This is the front shell of a hollow swing arm that carries a gripper head of under 0.1 kg at 383 mm radius into a mould, where 40 mm of depth is free, and takes up to 48 N m at its root; low inertia counts most, and 150 are made a year. With the shaft's axis as origin and heights from the arm's rear face, a round insert of 91 mm diameter is bonded into the root up to 19 mm and needs access from the front to six M5 bolts on a 60 mm circle, a cap takes three M3 screws on 67 mm, and a second shell closes the back up to 9.5 mm and runs out in a slope from y = 286, placed by a 3 mm dowel that is pressed into the front shell at x = 195, y = 280. The head rests at 9.5 mm height on two M3 screws from behind at x = 153, y = 345.5 and 364.5, and on two 3 mm dowels at x = 147, y = 344.3 and 366.3; three 6 mm air tubes enter under the cap, 50 to 114 mm out, and run inside to the head.

Low inertia with room for tubes means a closed box section with thin walls. The wall is 1.3 mm. In the long leg, 59 mm wide and 27 mm deep with the back closed, even the full 48 N m would bend it to only about 15 MPa.

The arm is 94 mm wide and 29 mm deep at the root and tapers toward the tip. It bows out to x = 231 and returns to the head from the side. The outer end is scooped down to a flat paddle with its floor at 10 mm, where the tubes come out through a 15 mm wide slot and the head has its seat.

The front has six 10 mm holes for the bolts, a 42 mm window on the axis, three holes for clinch nuts and a 64 x 24 mm slot for the tubes.

At this volume 6061 is milled without a mould: first the front, then the hollow with the shell held in a matching nest. It is painted except on its bond faces and in its reamed dowel holes, whose fits a coat of paint would close.

The part in build123d (millimetres):

```python
"""Arm."""

import functools
import math
from collections import namedtuple
from build123d import *

ABSORBER_THREAD = (20, 1.5)
G_1_8 = (9.73, 0.907)
HUB_PILOT = (40, 3.5)
ARM_PCD = 60
ARM_T = 29
ARM_WALL = 1.3
ARM_ROWS = [((0, 47), (0, -47), 0, ARM_T, 9), ((18, 47), (21, -47), 0, ARM_T, 9), ((38, 47), (45, -46), 0, ARM_T, 9), ((74, 48), (98, -37), 0, ARM_T, 9),
            ((106, 55), (155, -13), 0, ARM_T, 9), ((134, 72), (202, 35), 0, ARM_T, 9), ((158, 102), (225, 94), 0, 28, 9),
            ((172, 152), (231, 154), 0, 27, 9), ((175, 202), (225, 210), 0, 26, 8), ((169, 252), (210, 261), 1, 24, 7),
            ((158, 294), (193, 303), 2, 21, 5), ((142, 333), (178, 341), 4, 18, 2), ((141, 372), (166, 372), 5, 16, 1)]
ROOM_ROWS = [*ARM_ROWS[:8], (*ARM_ROWS[8][:2], 0, 24.5, 8), *[(*row[:2], row[2] + 0.3, row[2] + 17, 7.8) for row in ARM_ROWS[9:]]]
ROOM_END = ROOM_ROWS[9]
ARM_SPLIT = 9.5
LID_DOWEL_AT = (195, 280)
LID_DOWEL = (3, 8)
SCARF_Y = 286
SCARF_SLOPE = 0.15
SCOOP_ROWS = [(236, 204, 28, 6), (254, 202, 24, 6), (272, 198, 18, 6), (292, 191, 12, 5), (312, 184, 10, 4), (327, 179, 10, 3), (342, 173, 10, 2.5),
              (359, 167, 10, 2.5), (376, 161, 10, 2.5)]
TUBE_EXIT, TUBE_EXIT_W, TUBE_EXIT_FLOOR = ((188, 259), (183, 290)), 15, 11
TUBE_SLOT_X = 82
TUBE_SLOT = (64, 24)
TIP_HOLE, HEAD_SCREW_SEAT, SEAT_PLAY = ((151, 333), 3.5), 5, 0.8
CAP_TURN = 3
CAP_SCREW_PCD = 67
HEAD_AT = (105, 368.3)
HEAD_SEAT = 9.5
TANG = [(29, 3), (52.5, 3), (52.5, -29.5), (30, -29.5), (20, -21)]
HEAD_DOWELS, HEAD_DOWEL = [(42, -2), (42, -24)], 3  # they locate the head on the arm
TUBE_CLAMP_AT = (48, -13.3)
HEAD_SCREW_PITCH = 19
PITCH = {2: 0.4, 2.5: 0.45, 3: 0.5, 4: 0.7, 5: 0.8, 6: 1, 8: 1.25, 10: 1.5, G_1_8[0]: G_1_8[1], ABSORBER_THREAD[0]: ABSORBER_THREAD[1]}
CLEARANCE = {2: 2.4, 2.5: 2.9, 3: 3.4, 4: 4.5, 5: 5.5, 6: 6.6, 8: 9}
COUNTERBORE = {4: 8, 5: 10, 6: 11, 8: 15}
DOWEL_FIT = 0.02  # under size where a dowel is pressed, over size where it slips
UP = (0, 0, 1)
DOWN = (0, 0, -1)
LOW = (Align.CENTER, Align.CENTER, Align.MIN)
Holes = namedtuple("Holes", "kind d depth out points through head")


def drilled(d, depth, out, points, through=True):
    return Holes("drill", d, depth, out, points, through, None)


def reamed(d, depth, out, points, through=False):
    return Holes("ream", d, depth, out, points, through, None)


def pilot(holes):
    """Diameter and depth of the drill that makes these holes, or opens them for the tap or reamer."""
    if holes.kind == "tap":
        d = holes.d - PITCH[holes.d]
        return round(d, 2 if d < 3 else 1), holes.depth + 2 * PITCH[holes.d]
    if holes.kind == "ream":
        return round(holes.d - 0.2, 1), holes.depth + 1
    return holes.d, holes.depth


def turned(outline):
    """A solid of revolution about Z from (radius, z) corners."""
    with BuildPart() as solid:
        with BuildSketch(Plane.XZ):
            Polygon(*outline, align=None)
        revolve(axis=Axis.Z)
    return solid.part


def cut_holes(table):
    """Cuts a table of holes into the piece that is being built."""
    for holes in table:
        r = holes.d / 2
        wall = [(holes.head[0] / 2, 0), (holes.head[0] / 2, -holes.head[1]), (r, -holes.head[1])] if holes.head else [(r, 0)]
        wall.append((r, -holes.depth))
        d, depth = pilot(holes)
        if holes.through:
            wall.append((0, -holes.depth))
        else:
            wall += [(d / 2, -holes.depth), (d / 2, -depth)] if holes.kind != "drill" else []
            wall.append((0, -depth - d / 2 / math.tan(math.radians(59))))
        tool = turned([(0, 1), (wall[0][0], 1), *wall[1:]])
        with Locations(*[Plane(point, z_dir=holes.out) for point in holes.points]):
            add(tool, mode=Mode.SUBTRACT)


def polar(r, angle):
    return r * math.cos(math.radians(angle)), r * math.sin(math.radians(angle))


def ring_of(pcd, count, start=0):
    return [polar(pcd / 2, start + 360 * k / count) for k in range(count)]


def level(points, z):
    return [(x, y, z) for x, y in points]


def shifted(points, by):
    return [(x + by[0], y + by[1]) for x, y in points]


ARM_BOLTS, CAP_SCREWS = ring_of(ARM_PCD, 6, 30), ring_of(CAP_SCREW_PCD, 3, 60)


def arm_section(row, wall=0):
    inner, outer, rear, front, radius = Vector(row[0]), Vector(row[1]), *row[2:]
    across = (outer - inner).normalized()
    with BuildSketch(Plane((inner + outer) / 2 + (0, 0, (rear + front) / 2), across, Vector(UP).cross(across))) as section:
        RectangleRounded((outer - inner).length - 2 * wall, front - rear - 2 * wall, radius - wall)
    return section.sketch


def row_centre(row):
    return (Vector(row[0]) + Vector(row[1])) / 2


def round_end(row, wall, way):
    """Half a turn of a row's section, which closes a loft: way -1 at its start, 1 at its end."""
    across = Vector(row[1]) - Vector(row[0])
    with BuildPart() as end:
        revolve(arm_section(row, wall).split(Plane(row_centre(row), z_dir=across * way), Keep.TOP), Axis(row_centre(row), UP), 180)
    return end.part


def arm_loft(rows, wall=0):
    with BuildPart() as body:
        loft([arm_section(row, wall) for row in rows])
    return body.part


@functools.cache
def arm_skin():
    with BuildPart() as skin:
        add([arm_loft(ARM_ROWS), round_end(ARM_ROWS[0], 0, -1)])
        Box(1000, 1000, ARM_T, align=LOW, mode=Mode.INTERSECT)  # both faces are flat about the root
    return skin.part


def room_loft():
    return arm_loft(ROOM_ROWS, ARM_WALL).split(Plane(arm_section(ROOM_END).face()), Keep.BOTTOM)


@functools.cache
def arm_room():
    with BuildPart() as room:
        add([room_loft(), round_end(ROOM_ROWS[0], ARM_WALL, -1), round_end(ROOM_END, ARM_WALL, 1)])
    return room.part


def lid_side(scarf_y):
    with BuildPart() as side:
        with BuildSketch(Plane.YZ):
            Polygon((-100, ARM_SPLIT), (-100, ARM_SPLIT - 100 * SCARF_SLOPE), (scarf_y + 100, ARM_SPLIT - 100 * SCARF_SLOPE), (scarf_y, ARM_SPLIT), align=None)
        extrude(amount=500, both=True)
    return side.part


def scoop():
    with BuildPart() as hollow:
        for y, rim, floor, radius in SCOOP_ROWS:
            with BuildSketch(Plane.XZ.offset(-y)):
                with Locations((rim, floor)):
                    RectangleRounded(100, 50, radius, align=(Align.MAX, Align.MIN))
        loft()
    return hollow.part


def head_seat():
    with BuildSketch() as seat:
        with Locations(shifted([(TANG[2][0] + SEAT_PLAY, TANG[2][1] - SEAT_PLAY)], HEAD_AT)[0]):
            RectangleRounded(30, 42, 3.6, align=(Align.MAX, Align.MIN))
    return seat.sketch


def tube_exit():
    with BuildSketch() as opening:
        SlotCenterPoint(sum(map(Vector, TUBE_EXIT), Vector()) / 2, TUBE_EXIT[1], TUBE_EXIT_W)
    return opening.sketch


def tube_entry():
    with BuildSketch() as opening:
        with Locations(polar(TUBE_SLOT_X, CAP_TURN)):
            SlotOverall(*TUBE_SLOT, rotation=CAP_TURN)
    return opening.sketch


HEAD_SCREWS = shifted([(0, side * HEAD_SCREW_PITCH / 2) for side in (-1, 1)], TUBE_CLAMP_AT)
ARM_WINDOW, CAP_NUT, TIP_REAR = HUB_PILOT[0] + 2, (3, 4.2, 6.3, 1.5), 4  # the clinch nuts: thread, shank, body, height
ARM_HOLES = [
    drilled(COUNTERBORE[5], 2 * ARM_WALL, UP, level(ARM_BOLTS, ARM_T)),
    drilled(CAP_NUT[1], 2 * ARM_WALL, UP, level(CAP_SCREWS, ARM_T)),
    reamed(LID_DOWEL[0] - DOWEL_FIT, LID_DOWEL[1] / 2, DOWN, [(*LID_DOWEL_AT, ARM_SPLIT)]),
    drilled(TIP_HOLE[1], 7, DOWN, [(*TIP_HOLE[0], TIP_REAR)]),
    Holes("drill", CLEARANCE[3], 7, DOWN, level(shifted(HEAD_SCREWS, HEAD_AT), TIP_REAR), True, (6.5, HEAD_SCREW_SEAT - TIP_REAR)),
    reamed(HEAD_DOWEL + DOWEL_FIT, HEAD_SEAT - TIP_REAR, DOWN, level(shifted(HEAD_DOWELS, HEAD_AT), TIP_REAR), True),
]

with BuildPart() as arm:
    add(arm_skin())
    add([lid_side(SCARF_Y), arm_room(), scoop()], mode=Mode.SUBTRACT)
    for opening, floor in ((head_seat(), HEAD_SEAT), (tube_exit(), TUBE_EXIT_FLOOR), (tube_entry(), ARM_T / 2)):
        with BuildSketch(Plane.XY.offset(floor)):
            add(opening)
        extrude(amount=ARM_T, mode=Mode.SUBTRACT)
    cut_holes([drilled(ARM_WINDOW, 2 * ARM_WALL, UP, [(0, 0, ARM_T)]), *ARM_HOLES])

result = arm.part
```
